- Lever that carries a toy's flipper through the hull wall; it swings ±12° about an upright axis.
- Datum: the pivot, with "out" along the lever, mm.
- Holder inside: socket from 3.9 to 0.7 inboard, bore 1.48. An upright cross pin of 0.8 sits at 2.2 inboard.
- Rubber seal: grips from 0.7 inboard to 0.6 out, relaxed bore 1.25. The lever is pushed through it from outside.
- Opening in the hull: 2.7 across at 1.9 out, wider beyond.
- Soft flipper: moulded on from 4.7 out. Its blade runs aft, its middle 8.5 out at 0.8 aft and 11.5 out at 4 aft, and is some 4 thick there.
- Load: 5 N sideways at the blade's tip, 35 from the socket; 90 N pull.
- Left and right flippers should share it.
- Bath water. 2,000,000 a year.

At the socket the sideways push gives 5 × 35 = 175 N·mm. In 1.5 mm wire that is 530 MPa, which hard-drawn 304 stands, and it doesn't rust in a bath. At the opening a 12° swing takes the wire's edge to 1.17 mm from the centre, inside the 1.35 mm available.

A wire former does all the shaping except the pin's hole, which is drilled and deburred. The inner end stays straight and smooth, with a 0.3 mm chamfer, so that it passes the seal without cutting it. The outer end bends 48° at a radius of 5 mm to follow the blade, and there the bend stops the flipper from turning on the wire. The last 3 mm are flattened to 0.6 mm and pierced with a 1.3 mm hole, so the rubber locks through it.

The shape is symmetrical about its bending plane and the pin's hole goes right through. Turned over, the same piece serves the other side.

The part in CadQuery (millimetres):

```python
"""Shaft. The origin is the pivot; Z runs out along the lever, Y is the upright axis and the outer end bends aft, towards X."""

import math
import cadquery as cq

SHAFT_D, SHAFT_IN, SHAFT_CHAMFER = 1.5, -3.9, 0.3  # hard-drawn wire, chamfered at its inner end
HOOK_AT, HOOK_R, HOOK_ANGLE, HOOK_L = 6, 5, 48, 5.1  # the shaft's outer end bends into the blade
EYE_FLAT, EYE_HOLE = 3, 1.3  # the hook ends in a flat eye, through which the flipper is moulded
PIN_D = 0.8
PIN_L = 6
PIN_AT = -2.2
FORK_HALF = 3.9


def make_shaft():
    """Both flippers take the same shaft, the right one turned over."""
    flat_t, flat_w, run_out = 0.4 * SHAFT_D, 1.96 * SHAFT_D, 1.2 * SHAFT_D
    sin, cos = math.sin(math.radians(HOOK_ANGLE)), math.cos(math.radians(HOOK_ANGLE))
    bend_x, bend_z = HOOK_R * (1 - cos), HOOK_AT + HOOK_R * sin
    straight = HOOK_L - EYE_FLAT - run_out
    leg_x, leg_z = bend_x + straight * sin, bend_z + straight * cos

    path = (
        cq.Workplane("XZ")
        .moveTo(0, SHAFT_IN)
        .lineTo(0, HOOK_AT)
        .tangentArcPoint((bend_x, bend_z), relative=False)
        .lineTo(leg_x, leg_z)
    )
    shaft = (
        cq.Workplane("XY", origin=(0, 0, SHAFT_IN))
        .circle(SHAFT_D / 2)
        .sweep(path)
        .faces("<Z")
        .edges()
        .chamfer(SHAFT_CHAMFER)
    )

    leg = cq.Plane(origin=(leg_x, 0, leg_z), xDir=(0, 1, 0), normal=(sin, 0, cos))
    taper = (
        cq.Workplane(leg)
        .circle(SHAFT_D / 2)
        .workplane(offset=run_out)
        .rect(flat_w, flat_t)
        .loft()
    )
    eye = cq.Workplane(leg).workplane(offset=run_out).rect(flat_w, flat_t).extrude(EYE_FLAT)

    eye_centre = leg.toWorldCoords((0, 0, run_out + EYE_FLAT / 2))
    eye_hole = (
        cq.Workplane(cq.Plane(origin=eye_centre, xDir=(0, 1, 0), normal=leg.yDir))
        .circle(EYE_HOLE / 2)
        .extrude(SHAFT_D / 2, both=True)
    )
    pin_hole = (
        cq.Workplane("XZ", origin=(0, FORK_HALF, PIN_AT)).circle(PIN_D / 2).extrude(PIN_L)
    )
    return shaft.union(taper).union(eye).cut(eye_hole).cut(pin_hole)


result = make_shaft()
```
